On a welding robot's turret, a fixed block holds half the girth of two cable bundles; this part closes over the other half and keeps them from slipping as the robot swings. Taking the swing axis as datum, the block's flat face lies at y = −3 mm and is 18 mm high. The bundles, 16 and 18.5 mm thick, are centred on that face at x = −11 and 9.5 mm. M3 threads 10 mm deep enter it at mid-height, at x = −23.5 and 22.5 mm. The part is brought in last, from the +y side, through an arch in a casting, which a cast boss from y = 13 mm on narrows to x = −48 to 27 mm. It must come off again with one hex key when a cable is changed; 1,500 are made a year.

The cap is a small bar, 54.5 × 12 × 18 mm, as high as the block's face so that the cables are gripped over their whole seat. Half-round seats of 8 and 9.25 mm radius match the bundles. With 12 mm of depth, 2.75 mm of metal is left over the thicker one, enough for the light pull of two M3 screws.

The 3.4 mm screw holes go straight through from the +y side, where the arch gives access for the key. M3 × 20 screws leave 8 mm in the threads. The ends stop 4 to 4.5 mm beyond the screws, at x = −28 and 26.5, which keeps only 0.5 mm to the boss in the arch. A casting may vary by more than that, but the boss begins 4 mm beyond the closed cap and the other end has 20 mm to spare, so the cap is carried through nearer the middle and moved across as it closes on the cables. It is sawn from 6061 flat bar, with milled seats and drilled holes. Tumbling blunts the edges beside the cables before anodising.

The model, in build123d:

```python
"""Swing clamp cap."""

import math
from typing import NamedTuple
from build123d import *

UP = (0, 0, 1)
REAR = (1, 0, 0)
RIGHT = (0, 1, 0)
LEAD_IN = 0.5
PITCH = {3: 0.5, 4: 0.7, 5: 0.8, 6: 1, 8: 1.25, 10: 1.5, 12: 1.75, 16: 2, 17: 1, 24: 1, 25: 1.5, 32: 1.5}
TAP_DRILL = {3: 2.5, 4: 3.3, 5: 4.2, 6: 5, 8: 6.8, 10: 8.5, 12: 10.2, 17: 16, 24: 23, 32: 30.5}
CLEARANCE = {3: 3.4, 4: 4.5, 5: 5.5, 6: 6.6, 8: 9, 10: 11, 12: 13.5, 16: 18}
DRILL_POINT = 140


def facing(way, point=(0, 0, 0)):
    """The plane through point that looks along way."""
    return Plane(point, x_dir=RIGHT if abs(way[0]) > 0.01 else REAR, z_dir=way)


def at(point, way):
    return Location(facing(way, point))


def side(y):
    """The plane of a side view: sketches are in x and z, and it looks to the left."""
    return Plane.XZ.offset(-y)


def on(plane, spots):
    return [tuple(plane.from_local_coords(spot)) for spot in spots]


def rounded(corners):
    """A polygon of corners (x, y) or (x, y, radius)."""
    if sum(a[0] * b[1] - a[1] * b[0] for a, b in zip(corners, [*corners[1:], corners[0]])) < 0:
        corners = corners[::-1]
    with BuildSketch() as sketch:
        Polygon(*[corner[:2] for corner in corners], align=None)
        for x, y, *radius in corners:
            if any(radius):
                fillet(sketch.vertices().sort_by_distance((x, y, 0))[0], radius[0])
    return sketch.sketch


def oblong(x0, y0, x1, y1, radius=0):
    return [(x0, y0, radius), (x1, y0, radius), (x1, y1, radius), (x0, y1, radius)]


def half_section(profile):
    """The sketch that is revolved about z: corners (radius, z)."""
    return Plane.XZ * rounded(profile)


class Holes(NamedTuple):
    """Drilled holes that open along way. A blind tapped hole is drilled three pitches deeper than its thread."""

    way: tuple
    points: list
    d: float
    depth: float
    kind: str = "drill"  # or tap, ream
    blind: bool = False
    spare: float = 1  # drilled beyond a reamer

    @property
    def drill(self):
        return TAP_DRILL[self.d] if self.kind == "tap" else self.d - 0.2 * (self.kind == "ream")

    @property
    def drilled_depth(self):
        return self.depth + self.blind * {"tap": 3 * PITCH.get(self.d, 0), "ream": self.spare, "drill": 0}[self.kind]

    def solids(self):
        radius, core = self.d / 2, self.drill / 2
        profile = [(0, 0.5), (radius, 0.5), (radius, -self.depth)]
        if self.blind:
            profile += [(core, -self.depth), (core, -self.drilled_depth)] * (self.kind != "drill")
            profile += [(0, -self.drilled_depth - core / math.tan(math.radians(DRILL_POINT / 2)))]
        else:
            profile[-1:] = [(radius, -self.depth - 0.5), (0, -self.depth - 0.5)]
        tool = Solid.revolve(half_section(list(dict.fromkeys(profile))).face(), 360, Axis.Z)
        return [at(point, self.way) * tool for point in self.points]


class Seat(NamedTuple):
    """A bore with a flat floor and a lead-in. inner: the hole that goes on through its floor."""

    way: tuple
    point: tuple
    d: float
    depth: float
    inner: float = 0
    lead: float = LEAD_IN

    def solids(self):
        radius = self.d / 2
        mouth = [(radius + self.lead, 0), (radius, -self.lead)] if self.lead else [(radius, 0)]
        profile = [(0, 0), *mouth, (radius, -self.depth), (0, -self.depth)]
        return [at(self.point, self.way) * Solid.revolve(half_section(profile).face(), 360, Axis.Z)]


def clear(way, points, size, depth):
    return Holes(way, points, CLEARANCE[size], depth)


def machine(features):
    """Cuts the features from the part that is being built."""
    for holes in (False, True):
        if tools := [solid for feature in features if isinstance(feature, Holes) == holes for solid in feature.solids()]:
            add(tools, mode=Mode.SUBTRACT)


SWING_CLAMP_HEIGHT = 18
SWING_CLAMP_BORES = [(-11, -3), (9.5, -3)]


def cut_plate(outline, thickness, *openings):
    with BuildPart() as part:
        extrude(outline, thickness)
        for opening in openings:
            extrude(opening, thickness, mode=Mode.SUBTRACT)
    return part.part


BUNDLE = 15
WELDING_LEAD = 18.5
SWING_CLAMP_SPLIT = SWING_CLAMP_BORES[0][1]
SWING_CAP_BAR = (-28, SWING_CLAMP_SPLIT, 26.5, SWING_CLAMP_SPLIT + 12)
SWING_CAP_SCREWS = [(x, SWING_CLAMP_HEIGHT / 2) for x in (-23.5, 22.5)]
SWING_CLAMP_SEATS = [Seat(UP, (*spot, SWING_CLAMP_HEIGHT), d, SWING_CLAMP_HEIGHT, inner=d, lead=0) for spot, d in zip(SWING_CLAMP_BORES, (BUNDLE + 1, WELDING_LEAD))]
SWING_CAP_CUTS = [*SWING_CLAMP_SEATS, clear(RIGHT, on(side(SWING_CAP_BAR[3]), SWING_CAP_SCREWS), 3, SWING_CAP_BAR[3] - SWING_CLAMP_SPLIT)]


def clamp_bar(outline):
    return cut_plate(rounded(oblong(*outline)), SWING_CLAMP_HEIGHT)


blank = clamp_bar(SWING_CAP_BAR)
holes = SWING_CAP_CUTS

with BuildPart() as part:
    add(blank)
    machine(holes)

result = part.part
```
